This door closes an electronics cabinet and is also its air inlet: two 92 mm fans in the opposite wall draw through it. We build 120 cabinets a year.

Datum: middle of the doorway's lower edge, on the cabinet's outer face.

- Doorway: 402 × 264 mm, in 2 mm sheet.
- Hinge: two Ø6 pins on one vertical axis, at x = −178 and 9 mm behind the face. One stands up to z = 6, with a support at z = 3. The other hangs down to z = 252. Each ends in a Ø10 head; they are shoulder screws, put in through the door's holes once it stands in the doorway.
- Latch: a bought quarter-turn type for 2 mm sheet, at x = 160, z = 124. Its cut-out is Ø22.5 with flats 20.1 apart.
- Stop: a Ø18 rubber buffer at x = 130, from z = −6 to 16. Its front is 21 mm behind the face. It should be squeezed by about 1 mm.

The door must open past 120° and keep fingers out.

The front is 396 × 258 mm, which leaves 3 mm all round in the doorway. Its top and bottom are bent back 22 mm. These flanges stiffen the 2 mm DC01 sheet and carry the Ø6.3 hinge holes, and the lower one squeezes the buffer by 1 mm. The sides stay unflanged, so that the latch's cam can turn freely behind the doorway's edge. The hinge-side corner swings on a 21.9 mm radius and passes the doorway's inner edge with 2.1 mm to spare.

Air enters through slots 2.5 mm wide, too narrow for a finger, at 45° and 11 mm apart. The slotted field is nominally 23% open. Long slots are interrupted by bridges, which keep the webs flat during laser cutting. The sheet round the latch stays plain so that it can snap in there.

Laser cutting makes the openings without tools of their own, which suits 120 a year. Only the hinge holes need a second step: their edges lie 1.85 mm from the bend, which would pull them out of round, so they are cut at Ø5 and drilled to Ø6.3 after bending.

The part in build123d (millimetres):

```python
"""Door. The middle of the doorway's lower edge, on the cabinet's outer face, is at (0, -290, 411); y points into the cabinet and z up."""

import math
from dataclasses import dataclass
from build123d import *

EDGE_BREAK = 0.3  # on the cut edges that a hand meets, where the piece is too large to tumble
PITCH = {2.5: 0.45, 3: 0.5, 4: 0.7, 5: 0.8, 6: 1, 8: 1.25, 10: 1.5, 12: 1.75, 22: 1.5, 25: 1.5}
WIDTH = 580
SKIN = 2
DOOR_W = 396
DOOR_Z = 414
DOOR_TOP = 672
DOOR_FLANGE = 22
HINGE_AT = (-DOOR_W / 2 + 20, -WIDTH / 2 + 9)
HINGE_D = 6
VENT_W, VENT_H, VENT_PITCH, VENT_SLOT = 336, 204, 11, 2.5
VENT_BRIDGE = 3  # holds the long webs between the slots flat under the laser
LATCH_X = 160
LATCH_Z = 535
LATCH_HOLE, LATCH_FLATS = 22.5, 20.1  # the standard double-D cut-out of a quarter-turn latch
X = Vector(1, 0, 0)
Y = Vector(0, 1, 0)


def frame(origin, x_dir, z_dir):
    return Plane(origin=origin, x_dir=x_dir, z_dir=z_dir).location


FLIP = Rot(180, 0, 0)
HANGING = (Align.CENTER, Align.CENTER, Align.MAX)


@dataclass
class Holes:
    """A pattern of like holes. Each place lies at a mouth, with z out of the metal."""

    places: list
    d: float
    depth: float
    kind: str = "drill"  # drill, tap or ream
    blind: bool = False
    sink: float = 0  # diameter of a countersink
    counterbore: tuple = ()  # diameter and depth
    fine: float = 0  # pitch of a fine thread

    @property
    def pitch(self):
        return self.fine or PITCH[self.d]

    @property
    def pilot(self):
        return round(self.d - self.pitch, 2 if self.d < 3 else 1) if self.kind == "tap" else round(self.d - (0.2 if self.d < 13 else 0.5), 1) if self.kind == "ream" else self.d

    @property
    def drilled(self):
        return self.depth + self.blind * (round(3 * self.pitch, 1) if self.kind == "tap" else 1 if self.kind == "ream" else 0)


def drill(*patterns):
    for h in patterns:
        with Locations(*h.places):
            Cylinder(h.d / 2, h.depth, align=HANGING, mode=Mode.SUBTRACT)
            if h.drilled > h.depth:
                Cylinder(h.pilot / 2, h.drilled, align=HANGING, mode=Mode.SUBTRACT)
            if h.counterbore:
                Cylinder(h.counterbore[0] / 2, h.counterbore[1], align=HANGING, mode=Mode.SUBTRACT)
        if h.sink:
            with Locations(*[p * Pos(0, 0, 1) for p in h.places]):
                Cone(0.5, h.sink / 2 + 1, h.sink / 2 + 0.5, align=HANGING, mode=Mode.SUBTRACT)


def door_slots():
    """The ends (x, z) of each slanted slot; long ones are bridged, and the latch keeps a plain field."""
    slots, mid, step = [], (DOOR_Z + DOOR_TOP) / 2, VENT_PITCH * math.sqrt(2)
    count = int((VENT_W + VENT_H) / 2 / step) - 1
    for k in range(-count, count + 1):
        c = k * step  # the slot runs along x + z = c + mid
        x0, x1 = max(-VENT_W / 2, c - VENT_H / 2), min(VENT_W / 2, c + VENT_H / 2)
        if LATCH_Z - 70 < c + mid - (LATCH_X - 24) < LATCH_Z + 60:
            x1 = LATCH_X - 24
        pieces = math.ceil((x1 - x0) / 110)
        for n in range(pieces):
            a, b = x0 + (x1 - x0) * n / pieces + VENT_BRIDGE * (n > 0), x0 + (x1 - x0) * (n + 1) / pieces - VENT_BRIDGE * (n < pieces - 1)
            slots.append(((a, c + mid - a), (b, c + mid - b)))
    return slots


def door_hinge_holes():
    return Holes([Pos(*HINGE_AT, DOOR_TOP), Pos(*HINGE_AT, DOOR_Z) * FLIP], HINGE_D + 0.3, SKIN)


LATCH_AT = frame((LATCH_X, -WIDTH / 2, LATCH_Z), X, -Y)


def latch_cut_out():
    with BuildSketch(mode=Mode.PRIVATE) as outline:
        Circle(LATCH_HOLE / 2)
        Rectangle(LATCH_FLATS, LATCH_HOLE + 2, mode=Mode.INTERSECT)
    return outline.face()


def slot(length, width):
    with BuildSketch(mode=Mode.PRIVATE) as outline:
        SlotCenterToCenter(length, width)
    return outline.face()


with BuildPart() as door:
    with BuildSketch(Plane.YZ):
        with Locations((-WIDTH / 2 + DOOR_FLANGE, (DOOR_Z + DOOR_TOP) / 2)):
            RectangleRounded(2 * DOOR_FLANGE, DOOR_TOP - DOOR_Z, 2 * SKIN)
            RectangleRounded(2 * DOOR_FLANGE - 2 * SKIN, DOOR_TOP - DOOR_Z - 2 * SKIN, SKIN, mode=Mode.SUBTRACT)
            Rectangle(WIDTH, WIDTH, align=(Align.MIN, Align.CENTER), mode=Mode.SUBTRACT)
    extrude(amount=DOOR_W / 2, both=True)
    slots = [Pos((a[0] + b[0]) / 2, (a[1] + b[1]) / 2) * Rot(0, 0, -45) * slot(math.dist(a, b), VENT_SLOT) for a, b in door_slots()]
    extrude([Plane.XZ.offset(WIDTH / 2) * s for s in slots], SKIN, dir=Y, mode=Mode.SUBTRACT)
    outside = door.faces().sort_by(Axis.Y)[0]
    chamfer([*outside.outer_wire().edges().filter_by(Axis.Z), *(e for vent in outside.inner_wires() for e in vent.edges())], EDGE_BREAK)
    extrude(LATCH_AT * latch_cut_out(), SKIN, dir=Y, mode=Mode.SUBTRACT)
    drill(door_hinge_holes())

result = door.part
```
